- Covers one end of a mobile robot's base and wraps round both corners. Corner lights shine through it.
- Datum: robot's middle at floor level; x toward this end.
- Body outline: end face x = 335, sides y = ±305, corners of 75 mm radius.
- Above lies a cover with its underside at z = 168; below, a bumper with its top at z = 52.
- The side panels end at x = 174.75.
- Chassis uprights with M3 threads stand behind: at y = ±145 on the end, and at x = 183 on both sides, all at z = 72.
- Light strips, 12 mm high, follow each corner at z = 132, behind bonded curved lenses 34 mm high.
- It takes knocks from feet and trolleys and is wiped clean.
- 60 a year.

One sheet can cover the end and both corners without a joint at the place that gets knocked. I choose 5052-H32, 2 mm thick, because it takes bending well and does not rust where the paint is chipped. It is laser-cut flat, about 862 mm long, and its two 75 mm corners are then formed. Powder coat finishes it.

The sheet runs from z = 52 to 168 and stops at x = 175.25, which leaves a 0.5 mm seam to the side panels.

Each corner has a window 22 mm high, centred on z = 132. The lens behind it overlaps by 6 mm above and below, enough to bond. The windows cover 86° and stop 2° short of the straight parts.

Four 4.2 mm holes take the M3 screws, with play for uprights that are welded on singly.

The part in FreeCAD (millimetres):

```python
"""End skirt."""

import math

import FreeCAD as App
import Part
from FreeCAD import Vector

LENGTH, WIDTH, CORNER = 670, 610, 75  # base and cabinet in plan; it travels along x
SKIN = 2  # every cover, door and panel
END, SIDE = LENGTH / 2, WIDTH / 2
CORNER_X, CORNER_Y = END - CORNER, SIDE - CORNER
BASE_TOP, SKIRT_BOTTOM, SKIRT_END = 170, 52, 175
CHASSIS_TOP = BASE_TOP - SKIN
STANCHION_Y = 145
STANCHION_HOLE = 8
SKIRT_SCREW_Z = (72, 150)
LENS_Z = 132
LENS_HIGH = 22
WIDE = {3: 4.2, 4: 5.5}  # clearance where the threads lie in pieces that are welded on singly
UP = Vector(0, 0, 1)


def both(half):
    return -half, half


def sector(r0, r1, z0, z1, start, end, at=(0, 0)):
    base = Vector(*at, z0)
    ring = Part.makeCylinder(r1, z1 - z0, base, UP, end - start)
    ring = ring.cut(Part.makeCylinder(r0, z1 - z0, base))
    ring.rotate(base, UP, start)
    return ring


def holes(places, d, depth):
    """Holes against each place's outward direction."""
    return [Part.makeCylinder(d / 2, depth + 2, point + out, out * -1) for point, out in places]


def bent_line(start, radius, z):
    """Edges round the +x end, with that radius about the corner centres."""
    x, y = CORNER_X + radius, CORNER_Y + radius
    m = radius * math.sqrt(0.5)
    a, b = Vector(start, -y, z), Vector(CORNER_X, -y, z)
    c, d = Vector(x, -CORNER_Y, z), Vector(x, CORNER_Y, z)
    e, f = Vector(CORNER_X, y, z), Vector(start, y, z)
    return [
        Part.LineSegment(a, b).toShape(),
        Part.Arc(b, Vector(CORNER_X + m, -CORNER_Y - m, z), c).toShape(),
        Part.LineSegment(c, d).toShape(),
        Part.Arc(d, Vector(CORNER_X + m, CORNER_Y + m, z), e).toShape(),
        Part.LineSegment(e, f).toShape(),
    ]


def wrap(start, z0, z1):
    """Sheet round the +x end of the body, from x = start on one side to the same on the other."""
    outer = bent_line(start, CORNER, z0)
    inner = bent_line(start, CORNER - SKIN, z0)
    near, far = [
        Part.LineSegment(Vector(start, y0, z0), Vector(start, y1, z0)).toShape()
        for y0, y1 in ((-SIDE, -SIDE + SKIN), (SIDE, SIDE - SKIN))
    ]
    section = Part.Face(Part.Wire(outer + [far] + inner[::-1] + [near]))
    return section.extrude(Vector(0, 0, z1 - z0))


SKIRT_SCREWS = [
    *[(Vector(END, y, SKIRT_SCREW_Z[0]), Vector(1, 0, 0)) for y in both(STANCHION_Y)],
    (Vector(SKIRT_END + STANCHION_HOLE, -SIDE, SKIRT_SCREW_Z[0]), Vector(0, -1, 0)),
    (Vector(SKIRT_END + STANCHION_HOLE, SIDE, SKIRT_SCREW_Z[0]), Vector(0, 1, 0)),
]

sheet = wrap(SKIRT_END + 0.25, SKIRT_BOTTOM, CHASSIS_TOP)
for start, y in ((2, CORNER_Y), (-88, -CORNER_Y)):
    sheet = sheet.cut(
        sector(CORNER - 5, CORNER + 5, LENS_Z - LENS_HIGH / 2, LENS_Z + LENS_HIGH / 2, start, start + 86, (CORNER_X, y))
    )
for hole in holes(SKIRT_SCREWS, WIDE[3], SKIN):
    sheet = sheet.cut(hole)

result = sheet
Part.show(result)
```
